- The top of a wheeled robot base. It covers the wheels, which reach 175.7 mm to each side and 223.7 mm to front and rear, and people lift the robot by its long edges: 18 kg, so 88 N a side.
- Datum: middle of the base, x to the rear, y to the right.
- Supports with M4 nuts below: x ±60 and ±150 at y ±122; x ±80 at y ±163. Screw heads must be flush.
- Arm: four M5 bolts pass at x -50 and 90, y ±50, with 9.4 mm spacers standing on top. Its drive hangs through between x -40 and 67, y -48 and 54.
- A sensor 50 mm square stands through at x -160, y 0.
- Stop switch, 16 mm thread, at (188, -96); reset button, 12 mm thread, at (192, 62).
- Length at most 500 mm. 25 a year, indoors.

This is a flat plate with many openings, so it is laser-cut from 5052 sheet and powder-coated.

The flush screws set the thickness. An M4 countersink is (8.96 - 4.5)/2 = 2.2 mm deep and would break through 1.9 mm sheet; 3.04 mm leaves 0.8 mm below it. Lifting bends the edge beyond the supports by 88 x 54 = 4,750 N mm. Over two hands' width, 160 mm, that is 19 MPa.

The plate is 490 x 352 mm, just covering the wheels' width, with 20 mm corners. At 440 mm with 35 mm corners it would not cover their length: they would stand out 3.7 mm at each end, and about 15 mm at the rounded corners. For its sides to run straight past the wheels, it needs 2 x (223.7 + 20) = 487.4 mm; at 490 mm they run straight to x ±225. Its rim is chamfered 0.4 mm on both sides because hands grip it.

The arm's opening, 113 x 106 mm, clears the hanging drive by 1 to 5 mm and still leaves metal under all four spacers. The sensor gets a 51.5 mm square. The twelve screw holes are drilled and countersunk in a jig after cutting.

The model, in CadQuery:

```python
"""Deck."""

import cadquery as cq

DECK_L = 490                          # the sides run straight past the wheels, which reach x ±223.7
DECK_W = 352
DECK_R = 20
DECK_T = 3.04
DECK_WELL = (15.5, 3, 113, 106)       # opening under the arm: middle, length, width
RAIL_SCREW_X, RAIL_Y = (-150, -60, 60, 150), 122
SIDE_TOP_X = 80
SIDE_TOP_Y = 163
PILLAR_X = (-50, 90)
PILLAR_Y = 50
STOP_AT = (188, -96)
RESET_AT = (192, 62)
SCANNER_X = -160
SCANNER_W = 50
CLEAR = {2: 2.4, 2.5: 2.9, 3: 3.4, 4: 4.5, 5: 5.5}
SUNK_HEAD = {3: (6.72, 1.86, 2), 4: (8.96, 2.48, 2.5)}  # ISO 10642
EDGE = 0.4                            # chamfer round the rim


def rounded(length, width, radius, at=(0, 0)):
    sketch = cq.Sketch().rect(length, width).vertices().fillet(radius).reset()
    return sketch.moved(cq.Location((at[0], at[1], 0)))


def both(xs, y):
    return [(x, s * y) for x in xs for s in (-1, 1)]


SIDE_TOP_HOLES = both((-SIDE_TOP_X, SIDE_TOP_X), SIDE_TOP_Y)
PILLARS, DECK_SCREWS = both(PILLAR_X, PILLAR_Y), both(RAIL_SCREW_X, RAIL_Y) + SIDE_TOP_HOLES


deck = (
    cq.Workplane("XY")
    .placeSketch(rounded(DECK_L, DECK_W, DECK_R))
    .extrude(DECK_T)
    .faces("|Z").edges().chamfer(EDGE)
)

deck = (
    deck.faces(">Z").workplane(origin=(0, 0, DECK_T))
    .placeSketch(
        rounded(*DECK_WELL[2:], 10, DECK_WELL[:2]),
        rounded(SCANNER_W + 1.5, SCANNER_W + 1.5, 3, (SCANNER_X, 0)),
    )
    .cutThruAll()
)

deck = (
    deck.faces(">Z").workplane(origin=(0, 0, DECK_T))
    .pushPoints([STOP_AT]).hole(16.3)
    .pushPoints([RESET_AT]).hole(12.3)
    .pushPoints(PILLARS).hole(CLEAR[5])
    .pushPoints(DECK_SCREWS).cskHole(CLEAR[4], SUNK_HEAD[4][0], 90)
)

result = deck
```
